A robot's cables enter its cast base through a removable steel plate. Dust and splashed water must not get in round that plate, so a seal is needed behind it.

- Plate: 424 x 234 mm, 6 mm thick, flat; its centre is the datum.
- Opening behind it: 384 x 194 mm, corners of 10 mm radius, in a flat iron face.
- Ten M6 screws hold the plate: at x ±202 with y ±107, at x ±67.5 with y ±107, and at x ±202 with y 0.
- The seal must not stick out past the plate or hang into the opening's straight sides.
- It meets grease from the cables, and 0 to 40 °C.
- The plate comes off for service and goes back on with the same seal.
- 200 a year.

Two flat, stiff faces need only a flat seal. I cut it from nitrile sheet, which stands grease and springs back when the plate is taken off.

The sheet is 2 mm thick and is squeezed to 1.6 mm. That fifth makes up for small unevenness of both faces. The screws are at most 135 mm apart, and the 6 mm plate spreads their force between them.

The frame is 14 mm wide, 418 x 228 mm outside and 390 x 200 mm inside, so it lies 3 mm in from the plate's edge and 3 mm clear of the opening. Solid rubber keeps its volume: a frame as wide as the whole 20 mm face, squeezed by a fifth, would spread to 25 mm, and about 2.5 mm would bulge out past the plate and as much into the opening. This one spreads to 17.5 mm and stays within the face. Ten holes of 6.6 mm run down its middle and leave 3.7 mm of rubber on each side. The screws also hold the seal in place during fitting, so it needs no glue and can be used again.

A laser cuts outline and holes in one go. At 200 a year a punching tool would not pay.

The part in build123d (millimetres):

```python
"""Plate gasket."""

from build123d import *

CLEARANCE = {3: 3.4, 4: 4.5, 5: 5.5, 6: 6.6, 8: 9, 10: 11, 12: 13.5, 16: 17.5, 20: 22, 24: 25}
PANEL_W = 424
PANEL_H = 234
GASKET_T = 2
GASKET_INSET = 3  # from the plate's edge and from the opening: room for the squeezed rubber to spread
HERE = Location()


def grid_of(frame, across, along=0):
    """Two or four places about the frame's origin."""
    return [frame * Pos(x, y) for x in sorted({-across / 2, across / 2}) for y in sorted({-along / 2, along / 2})]


PANEL_SCREWS = grid_of(HERE, PANEL_W - 20, PANEL_H - 20) + grid_of(HERE, 135, PANEL_H - 20) + grid_of(HERE, PANEL_W - 20)


def cover_face(width, height, screws, m, rim=0):
    """A plate with its screw holes; with a rim, the gasket under it."""
    with BuildSketch() as plate:
        RectangleRounded(width, height, 5)
        if rim:
            RectangleRounded(width - 2 * rim, height - 2 * rim, 8, mode=Mode.SUBTRACT)
        with Locations(*screws):
            Circle(CLEARANCE[m] / 2, mode=Mode.SUBTRACT)
    return plate.face()


def panel_gasket_face():
    return cover_face(PANEL_W - 2 * GASKET_INSET, PANEL_H - 2 * GASKET_INSET, PANEL_SCREWS, 6, 20 - 2 * GASKET_INSET)


face = panel_gasket_face()
thickness = GASKET_T

with BuildPart() as plate:
    extrude(face, thickness)

result = plate.part
```
